This is the tube that joins a servo motor's two end bells, holds its stator and sheds its heat. Measure from the tube's front end.

The front bell enters with a spigot of 75.39 mm, 5.8 mm long. The rear bell has one of 76.19 mm, 3.5 mm long. Their seating faces are 58.2 mm apart. The stator is 76.29 ± 0.045 mm across and 38 mm long. Its front face must stop at 7.3 mm, and it must not turn under 5.6 N m. A notch of 0.8 mm radius in its rim winds 5 degrees along its length. At the stator's rear face the notch has to end up 32.5 degrees from the middle of a flat, anticlockwise as seen from the rear.

Four M3 screws run the full length on a 42.1 mm radius, 25 degrees off the flats, the same way round as the notch. The machine's bolts sit at the corners, 49.2 mm from the axis, and need a clear channel 13 mm wide. Stay within the front bell's 86.9 mm square. The case may reach 85 °C. Yearly need: 12,000.

Every outside feature runs the full length, so an extrusion in 6063-T6 gives them all in one section: flats 86.6 mm apart, fine ribs, 3.5 mm screw channels, and flutes of 7.1 mm radius behind the bolts. No draft has to be machined away.

Only the ends and the bore are cut. The extruded bore of 74.4 mm leaves stock for two diameters. The larger, 76.2 mm H7, takes both the stator and the rear bell. The smaller, 75.4 mm, takes the front bell, and the step between them is the stator's stop at 7.3 mm. Both can be bored from the rear in one chucking, which keeps the bells in line.

The stator is 0.015 to 0.135 mm tight, so the tube is warmed to let it in. From 20 to 85 °C the aluminium outgrows the stator's steel by about 0.056 mm (76.2 × 65 × 11.4 millionths), so the loosest pairs lose their grip and have 0.04 mm of play. The stator therefore goes in over a heat-resistant retaining compound, on which 5.6 N m puts a shear of only 0.016 N/mm². A groove 0.8 mm deep in the bore lines up with the rear end of the stator's notch. Black anodising helps the case to radiate heat.

The part in CadQuery (millimetres):

```python
"""Housing."""

import math
import cadquery as cq

BOLT_CIRCLE = 98.4
HOUSING_FRONT = 9.2
HOUSING_BACK = 67.4
HOUSING_L = HOUSING_BACK - HOUSING_FRONT
STACK_FRONT = 16.5
LEAD_IN = 0.5
FLUTE_R = 7.1
BODY_SCREW_R = 42.1
BODY_SCREW_ANGLE = 25
ACROSS_FLATS, LAND_FOOT, LAND_CREST, FLAT_HALF = 86.6, (42.1, 16.3), (39.5, 21.7), 4
SIDE_GROOVES, SIDE_FIRST, SIDE_PITCH = 8, 4.8, 1.52
CORNER_GROOVES, CORNER_FIRST, CORNER_PITCH = 4, 4.7, 1.45
STEP_GROOVE_AT, STEP_GROOVE_W = 10.9, 1.4
GROOVE_W, GROOVE_DEPTH, RIB_TIP = 0.75, 1, 0.3
EXTRUDED_BORE, FRONT_BORE, STATOR_BORE, SCREW_CHANNEL = 74.4, 75.4, 76.2, 3.5
SLOTS = 18
SKEW = 5
STATOR_ANGLE = 20  # of the first slot, half way along the stack
INDEX_NOTCH = 1.6


def polar(r, angle):
    return r * math.cos(math.radians(angle)), r * math.sin(math.radians(angle))


def groove_places():
    """Each groove of one eighth: its middle on the outline, direction, length and width."""
    flat = ACROSS_FLATS / 2
    dx, dy = flat - LAND_FOOT[0], LAND_FOOT[1] - FLAT_HALF
    band_r = (dx**2 + dy**2) / (2 * dx)
    places = []
    for k in range(SIDE_GROOVES):
        angle = math.degrees((SIDE_FIRST + k * SIDE_PITCH - FLAT_HALF) / band_r)
        x, y = polar(band_r, angle)
        places.append(((flat - band_r + x, FLAT_HALF + y), angle, 2 * GROOVE_DEPTH, GROOVE_W))
    corner = [(CORNER_FIRST + k * CORNER_PITCH, 2 * GROOVE_DEPTH, GROOVE_W) for k in range(CORNER_GROOVES)]
    corner.append((STEP_GROOVE_AT, 2 * GROOVE_DEPTH + 0.6, STEP_GROOVE_W))
    for along, length, width in corner:
        (x, y), (u, v) = polar(flat, 45), polar(along, -45)
        places.append(((x + u, y + v), 45, length, width))
    return places


def housing_extrusion():
    """The extruded section: a flat and two ribbed bands on each side, a land over each screw channel, a flute behind each bolt."""
    flat = ACROSS_FLATS / 2
    eighth = (
        cq.Workplane("XY")
        .moveTo(0, 0)
        .lineTo(flat, 0)
        .lineTo(flat, FLAT_HALF)
        .tangentArcPoint(LAND_FOOT, relative=False)
        .lineTo(*LAND_CREST)
        .lineTo(*polar(flat, 45))
        .close()
        .extrude(HOUSING_L)
    )
    grooves = groove_places()
    for place, angle, length, width in grooves:
        eighth = eighth.cut(
            cq.Workplane("XY").pushPoints([place]).slot2D(length, width, angle).extrude(HOUSING_L)
        )

    def at_groove_mouth(edge):
        c = edge.Center()
        return any(math.hypot(c.x - p[0], c.y - p[1]) < width / 2 + 0.05 for p, _, _, width in grooves)

    eighth = eighth.edges("|Z").filter(at_groove_mouth).fillet(RIB_TIP)

    quarter = eighth.mirror("XZ", union=True)
    body = quarter
    for k in range(1, 4):
        body = body.union(quarter.rotate((0, 0, 0), (0, 0, 1), 90 * k))

    flutes = cq.Workplane("XY").polarArray(BOLT_CIRCLE / 2, 45, 360, 4).circle(FLUTE_R).extrude(HOUSING_L)
    bore = cq.Workplane("XY").circle(EXTRUDED_BORE / 2).extrude(HOUSING_L)
    channels = (
        cq.Workplane("XY")
        .polarArray(BODY_SCREW_R, BODY_SCREW_ANGLE, 360, 4)
        .circle(SCREW_CHANNEL / 2)
        .extrude(HOUSING_L)
    )
    # a finger in this groove and in the last sheet's notch clocks the stator as it is shrunk in
    notch_angle = STATOR_ANGLE + 180 / SLOTS + SKEW / 2
    notch = (
        cq.Workplane("XY")
        .pushPoints([polar(STATOR_BORE / 2 - INDEX_NOTCH / 2, notch_angle)])
        .slot2D(2 * INDEX_NOTCH, INDEX_NOTCH, notch_angle)
        .extrude(HOUSING_L)
    )
    return body.cut(flutes).cut(bore).cut(channels).cut(notch)


def housing_bore():
    """From the rear: the stator's seat, its stop, and the front bell's seat."""
    stop, seat, front = STACK_FRONT - HOUSING_FRONT, STATOR_BORE / 2, FRONT_BORE / 2
    return [(seat + LEAD_IN, HOUSING_L), (seat, HOUSING_L - LEAD_IN), (seat, stop), (front, stop), (front, LEAD_IN), (front + LEAD_IN, 0)]


turned = (
    cq.Workplane("XZ")
    .polyline(housing_bore() + [(0, 0), (0, HOUSING_L)])
    .close()
    .revolve(360, (0, 0, 0), (0, 1, 0))
)

result = housing_extrusion().cut(turned)
```
